This piece joins four lift links to a camera carrier whose pitch is set by hand. All positions are from the lower links' front pivot axis, on the centre plane.

- Lower links: M6 shoulder screws at the datum, one each side. Upper links: the same, 24 back and 36 up. The links' bushes bear on faces 62 apart.
- Pitch axis: 42 forward, 4 down. The carrier's lug is 40 wide and turns on 8 mm screws in flanged bushes of 10 outside diameter.
- An M6 clamp screw sits in the lug's left side, 18 from the pitch axis: straight above it when the camera is level, and swinging back 68 degrees. The camera must stop at both ends and hold 6 N m anywhere between.
- Gas spring, 120 N: its eye is 22 back and 7 up, 16 left of centre, on an M5 shoulder screw.
- The camera's 5 mm cable leaves the lug's top through an M12 gland, and swings back between the cheeks as the camera pitches up.

The camera side weighs 4 kg. It works in sewage. 150 a year.

Two cheeks have to carry every pivot and leave the middle open for the lug and the gas spring. They stand 40.1 apart, so the 40 mm lug has 0.05 at each side, which the clamp screw can close. Each cheek is about 11 thick, enough for the M6 threads and the pitch bushes.

A 14 mm web joins the cheeks at the lower pivots, where those blind threads run on into it. It stops 10 above the datum, so the space above stays open for the cable.

The left cheek has a 6.2 mm arc slot of 18 radius. Its ends are the pitch stops. Holding 6 N m takes 6 / 0.018 = 333 N of friction, or 2.2 kN of clamping at a friction of 0.15, which an M6 screw gives.

The gas spring's M5 thread is in the left cheek. A 9 mm hole opposite lets the key in.

Milled from solid 6061-T6 and anodised. The pitch bores are reamed in line before the clevis is opened, so they stay aligned.

The part in OpenSCAD (millimetres):

```openscad
/* Lift head. A clevis for the camera carrier, drawn where it lies in the crawler with the lift down.

-y is forward, +x left and +z up. The brief's datum lies at y = TIP_Y (-22), z = TIP_Z (202).
*/

$fn = 96;
eps = 0.01;

SLIP = 0.05;  // play at each side of the lug
BODY_TOP = 181;
LINK_L = 210;
LINK_DROP = 29;
// the lower links' rear pivot, and the upper pivots from the lower ones
LIFT_Y = 186;
LIFT_Z = 231;
UPPER_Y = 24;
UPPER_Z = 36;
TIP_Y = LIFT_Y - sqrt(LINK_L^2 - LINK_DROP^2);
TIP_Z = LIFT_Z - LINK_DROP;
LIFT_HALF = 31;
STRUT_TOP = [TIP_Y + 22, TIP_Z + 7];
PITCH_UP = 68;
PITCH_Y = -64;
PITCH_Z = 198;
LUG_HALF = 20;
LOCK_R = 18;
SLOT_W = 6.2;

upper = [TIP_Y + UPPER_Y, TIP_Z + UPPER_Z];
gap = LUG_HALF + SLIP;

// Points round a (y, z) centre, with angles from +z towards +y.
function arc(centre, r, from, to, steps = 34) =
    [for (i = [0:steps])
        let (a = from + (to - from) * i / steps)
        centre + r * [sin(a), cos(a)]];

// The lock screw's (y, z) with the camera pitched up by this angle.
function lock_point(angle) = [PITCH_Y, PITCH_Z] + LOCK_R * [sin(angle), cos(angle)];

// Extrudes an outline drawn in (y, z) from x0 to x1.
module side_prism(x0, x1) {
    translate([x0, 0, 0])
        rotate([90, 0, 90])
            linear_extrude(x1 - x0)
                children();
}

// A hole along x at (y, z).
module hole(at, d, x0 = -LIFT_HALF - eps, x1 = LIFT_HALF + eps) {
    translate([x0, at[0], at[1]])
        rotate([0, 90, 0])
            cylinder(d = d, h = x1 - x0);
}

// A blind thread from the +x side, with the tap drill running on for two pitches.
module tapped(at, size, pitch, depth) {
    hole(at, size, x0 = LIFT_HALF - depth);
    hole(at, size - pitch, x0 = LIFT_HALF - depth - 2 * pitch);
}

module rounded(width, length, radius) {
    offset(r = radius)
        square([width - 2 * radius, length - 2 * radius], center = true);
}

// The outline of a belt round [y, z, radius] circles.
module belted(circles) {
    hull()
        for (c = circles)
            translate([c[0], c[1]])
                circle(c[2]);
}

module lock_slot() {
    r = SLOT_W / 2;
    pivot = [PITCH_Y, PITCH_Z];
    polygon(concat(
        arc(pivot, LOCK_R + r, 0, PITCH_UP),
        arc(lock_point(PITCH_UP), r, PITCH_UP + 5, PITCH_UP + 175),
        arc(pivot, LOCK_R - r, PITCH_UP, 0),
        arc(lock_point(0), r, 185, 355)
    ));
}

difference() {
    side_prism(-LIFT_HALF, LIFT_HALF)
        belted([
            [PITCH_Y, PITCH_Z, 11],
            [TIP_Y, TIP_Z, 13],
            [STRUT_TOP[0], STRUT_TOP[1], 10],
            [upper[0], upper[1], 11],
            [lock_point(0)[0], lock_point(0)[1], 8]
        ]);

    for (middle = [TIP_Y - 38, TIP_Y + 36])
        translate([0, middle, BODY_TOP])
            linear_extrude(80)
                rounded(2 * gap, 60, 6.5);
    translate([-gap, PITCH_Y - 20, TIP_Z + 10])
        cube([2 * gap, TIP_Y + 60 - (PITCH_Y - 20), 50]);

    hole([PITCH_Y, PITCH_Z], 10);  // flanged bushes, H7
    hole(upper, 6);
    for (s = [0, 1])
        mirror([s, 0, 0])
            tapped([TIP_Y, TIP_Z], 6, 1, 12.5);
    hole(STRUT_TOP, 5, x0 = 0);
    hole(STRUT_TOP, 9, x1 = 0);  // lets the key reach the gas spring's screw
    hole([TIP_Y - 2, TIP_Z + 23], 12);

    // the slot's ends are the pitch stops
    side_prism(LUG_HALF, LIFT_HALF + eps)
        lock_slot();
}
```
